Wanted: the end fitting of a soft PVC air hose, 6 x 3.5 mm, that joins a rehabilitation glove to its pump unit. A person with one good hand plugs it in. Depths count from the outside of the unit's wall; mm.

- The wall is 1.8 thick. Its opening is a round hole of 7.8 with an upright slot, 4.4 x 12.2.
- The wall is the back of a recess, 16 wide and about 6 deep. The recess's floor lies 7.5 below the hole's axis, and the opening for a charging plug begins 8.4 above it.
- Behind it is 2.0 of free depth, then a socket with a bore of 6.75, from depth 3.8 to 14.5. Its mouth is flared to 7.7 over the first 0.6.
- Two stops in the free space allow a quarter turn. Two spring ridges, 1.8 in diameter, stand 6.35 off the axis on either side, level with the wall's hole.
- Seals from -60 to +100 kPa with a 4 x 1.5 O-ring.
- Holds a 50 N pull on the hose.
- 60,000 a year.

One hand can push and turn, so I choose a bayonet. Two lugs, 3.8 mm wide and 11.6 mm across, pass the upright slot and lock behind the wall after a quarter turn. At 50 N each carries 25 N about 1.15 mm from the neck, which gives 20 MPa on the 3.72 x 1.52 mm section that the draft leaves there. ABS stands that, and it bonds to the PVC hose with solvent.

The hose sits 10 mm deep in a grip of 9.6 mm. Wings 14 mm across give the fingers a hold and lie level when locked. They turn 0.4 mm clear of the recess's floor and stand out of the recess by about 5 mm. Shallow notches in the lugs' tips catch the socket's ridges, so the user feels the lock.

The stem is 6.4 mm thick. Its groove, 4.3 mm at the root, squeezes the O-ring by nearly a fifth in the bore. The air way is at least 2.4 mm wide. The mould parts along the axis, square to the wings, and two slides core the ends.

The part in CadQuery (millimetres):

```python
"""Hose plug. Y points out of the socket from the plug's shoulder, which stands 0.2 off the outside of the unit's wall; lugs and wings lie along X when it is locked. The hose is solvent-bonded 10 deep into the grip."""

import cadquery as cq

DRAFT = 1.0
HOSE = (6.0, 3.5)
PLUG_STEM, PLUG_STEM_LENGTH, PLUG_GRIP, PLUG_GRIP_LENGTH = 6.4, 10.5, 9.6, 12.0
PLUG_NECK, PLUG_WINGS, WING_THICK, HOSE_STOP = 7.4, 14.0, 2.0, 2.0  # the wings lie level when it is locked
BAYONET_D, BAYONET_WIDTH, BAYONET_THICK, PLUG_PLAY = 11.6, 3.8, 1.6, 0.2  # a quarter turn locks the plug behind the wall
DETENT_D = 1.8
DETENT_DEPTH = 0.35
RING_BORE = 4.0
RING_AT = 7.0
NOTCH_WALL = 1.8


def turned(points):
    """A solid of revolution about Y from corners (radius, along)."""
    return cq.Workplane("XY").polyline(points).close().revolve(360, (0, 0, 0), (0, 1, 0))


LUG_BACK = -NOTCH_WALL - 2 * PLUG_PLAY - BAYONET_THICK
DETENT_AT = BAYONET_D / 2 - DETENT_DEPTH + DETENT_D / 2

stem, neck, grip, root, seat = PLUG_STEM / 2, PLUG_NECK / 2, PLUG_GRIP / 2, RING_BORE / 2 + 0.15, HOSE[0] / 2 + 0.02

lugs = (
    cq.Workplane("YZ")
    .center(LUG_BACK + BAYONET_THICK / 2, 0)
    .rect(BAYONET_THICK, BAYONET_WIDTH)
    .extrude(BAYONET_D / 2, taper=0.6 * DRAFT)
    .mirror("YZ", union=True)
    .intersect(cq.Workplane("XZ").circle(BAYONET_D / 2).extrude(-LUG_BACK))
)
detents = (
    cq.Workplane("XZ")
    .rarray(2 * DETENT_AT, 1, 2, 1)
    .circle((DETENT_D + 0.1) / 2)
    .extrude(1 - LUG_BACK)
)

body = (
    turned([(0, -PLUG_STEM_LENGTH), (stem - 0.5, -PLUG_STEM_LENGTH), (stem, 0.6 - PLUG_STEM_LENGTH), (stem, -RING_AT - 1.0), (root, -RING_AT - 0.97),
            (root, 0.97 - RING_AT), (stem, 1.0 - RING_AT), (stem, LUG_BACK - 0.5), (neck, LUG_BACK + 0.1), (neck, 0), (grip, 0.05),
            (grip - 0.2, PLUG_GRIP_LENGTH - 0.05), (0, PLUG_GRIP_LENGTH)])
    .edges(cq.selectors.NearestToPointSelector((0, 0.05, 0)))
    .fillet(0.4)
    .edges(cq.selectors.NearestToPointSelector((0, PLUG_GRIP_LENGTH - 0.05, 0)))
    .fillet(0.6)
)

wings = (
    cq.Workplane("YZ")
    .center(PLUG_GRIP_LENGTH / 2, 0)
    .slot2D(PLUG_GRIP_LENGTH - 2, WING_THICK)
    .extrude(PLUG_WINGS / 2, taper=DRAFT)
    .mirror("YZ", union=True)
)

bore = turned([(0, -PLUG_STEM_LENGTH), (1.35, -PLUG_STEM_LENGTH), (1.2, HOSE_STOP), (seat, HOSE_STOP), (seat + 0.1, PLUG_GRIP_LENGTH - 0.5),
               (seat + 0.5, PLUG_GRIP_LENGTH + 0.1), (0, PLUG_GRIP_LENGTH + 0.1)])

result = lugs.cut(detents).union(body).union(wings).cut(bore)
```
